- Holds the four ends of two lift belts behind a palletizer's carriage plate.
- Belts: AT10, 25 mm wide, 8 mm apart. Their middle plane is 33 mm behind the plate's back face; a clamp plate presses on their backs.
- Clamp screws: six M6 in the gap between the belts, at ±35, ±95 and ±155 mm from mid-height.
- Fixing: two M10 screws come through the carriage plate at ±163 mm from mid-height, 13.3 mm behind the belts' toothed face. They must be enough to hold it, so that belts can be changed with the arm in place.
- Room: 66 mm from carriage plate to column, 356 mm high.
- Load: 4.4 kN peak along the belts, plus 1.1 kN tension in each.
- 60 a year.

A belt end sees at most 1.1 + 2.2 = 3.3 kN. Seventeen teeth share it, 194 N each, or about 3 MPa on a flank 25 mm wide and 2.5 mm high. Two such ends with one tooth between them make 35 pitches, so the bar is 350 mm long.

I saw it from C45 flat and mill the gaps right across, from end to end at 10 mm pitch. One setting cuts them for both belts, and no belt end needs its own pocket.

The bar is 62 mm deep, which carries both belts to their outer edges and leaves 4 mm to the column. It is 25 mm thick: the M10 threads, 19 mm deep in the front edge, keep 5.8 mm of steel under the tooth gaps. The M6 threads go right through between the belts.

The part in CadQuery (millimetres):

```python
"""Belt anchor. With the lift pinned and its two screws out, it runs up from behind the carriage and turns to the front on the slack belts, which are changed with the arm in place.
Drawn lying down: x runs up from mid-height, y runs back from the carriage plate's back face, and the toothed face is on top, at z = 25."""

import math
import cadquery as cq

PITCH = {3: 0.5, 4: 0.7, 5: 0.8, 6: 1, 8: 1.25, 10: 1.5, 12: 1.75, 16: 2, 20: 2.5, 25: 1.5}
TUBE = 250
TUBE_X = 41
FACE_X = TUBE_X - TUBE / 2
GUIDE_H = 55
PAD_T = 11
BELT_PITCH = 10
PULLEY_D = 74.6
PULLEY_W = 62
PULLEY_X = FACE_X - 2
BELTS_X = PULLEY_X - PULLEY_W / 2
ANCHOR_TEETH, ANCHOR_T, TOOTH_TIP, TOOTH_H, TOOTH_FLANK = 35, 25, 5, 2.5, 30  # gaps from end to end; 17 teeth hold each end of a belt
ANCHOR_L = ANCHOR_TEETH * BELT_PITCH
CLAMP_SCREWS = (-155, -95, -35, 35, 95, 155)
CARRIAGE_X = FACE_X - PAD_T - GUIDE_H
BOLT_ROW = 163
ANCHOR_BOLTS = [(-24, z) for z in (-BOLT_ROW, BOLT_ROW)]


def tap(body, plane, places, d, depth, pitches=4):
    """A blind thread, drilled so many pitches deeper."""
    return (
        body.copyWorkplane(cq.Workplane(plane))
        .pushPoints(places)
        .cboreHole(round(d - PITCH[d], 1), d, depth, depth + pitches * PITCH[d])
    )


ANCHOR_Y = PULLEY_D / 2 - ANCHOR_T

tip, root = TOOTH_TIP / 2, TOOTH_TIP / 2 + TOOTH_H * math.tan(math.radians(TOOTH_FLANK))
profile = [(ANCHOR_L / 2, ANCHOR_T), (ANCHOR_L / 2, 0), (-ANCHOR_L / 2, 0), (-ANCHOR_L / 2, ANCHOR_T)]
for i in range(ANCHOR_TEETH):
    x = (i - (ANCHOR_TEETH - 1) / 2) * BELT_PITCH
    profile += [
        (x - root, ANCHOR_T),
        (x - tip, ANCHOR_T - TOOTH_H),
        (x + tip, ANCHOR_T - TOOTH_H),
        (x + root, ANCHOR_T),
    ]

part = (
    cq.Workplane("XZ")
    .polyline(profile)
    .close()
    .extrude(-PULLEY_W)
    .copyWorkplane(cq.Workplane("XY", origin=(0, 0, ANCHOR_T)))
    .pushPoints([(x, BELTS_X - CARRIAGE_X) for x in CLAMP_SCREWS])
    .hole(6, ANCHOR_T)
)
part = tap(part, "XZ", [(x, -y - ANCHOR_Y) for y, x in ANCHOR_BOLTS], 10, 19)

result = part
```
